Needed: the bar that joins a rubber handgrip to the control box of a hanging load. It starts on an upright 6 mm steel plate just behind the box's 2 mm front and passes through a slot there, 24.5 mm high and 22 mm wide, where it is welded to both. From the plate it points 22° below level. The bought grip is 110 mm long, closed at its end by 3 mm of rubber, and fits a 20 mm bar. Toggle switches stand 31 mm out from the box on both sides of the bar, and the hand must stay clear of them. The operator may push or pull with 200 N at the end. The box is painted after welding.

The grip fixes the outside at 20 mm; wall and length remain. Tube is lighter than solid bar on a head that the operator swings all day. With a 2 mm wall its section modulus is 464 mm³, so 200 N at the end of 154 mm gives 66 MPa. Plain S235 is enough, and it welds easily.

The length puts the grip's near end 47 mm from the plate, measured along the tube. That leaves the knuckles beyond the ends of the toggles.

The foot is sawn at 22°, so the tube stands flat on the upright plate at the right slope and needs no fixture to find the angle. Seen on the plate, the slanted end is 21.6 mm high, which leaves a gap round it in the slot for the weld. The outer end is cut square and disappears inside the grip.

CAD program (build123d, mm):

```python
"""Grip stem."""

from build123d import *

GRIP_DIP = 22
GRIP_STEM_D = 20
GRIP_STEM_WALL = 2
GRIP_STEM_L = 154
X = Vector(1, 0, 0)
Z = Vector(0, 0, 1)


def at(x, y, z, way=Z, side=None):
    """A place whose z points along way and whose x points along side."""
    return Location(Plane((x, y, z), x_dir=side, z_dir=way))


def boss(d, start, way, length, mode=Mode.ADD):
    with Locations(at(*start, way)):
        Cylinder(d / 2, length, align=(Align.CENTER, Align.CENTER, Align.MIN), mode=mode)


def hole(d, start, way, length):
    boss(d, start, way, length, Mode.SUBTRACT)


with BuildPart() as stem:
    boss(GRIP_STEM_D, (-GRIP_STEM_D, 0, 0), X, GRIP_STEM_L + GRIP_STEM_D)
    hole(GRIP_STEM_D - 2 * GRIP_STEM_WALL, (-GRIP_STEM_D, 0, 0), X, GRIP_STEM_L + GRIP_STEM_D)
    split(bisect_by=Plane((0, 0, 0), z_dir=X.rotate(Axis.Y, -GRIP_DIP)), keep=Keep.TOP)

result = stem.part
```
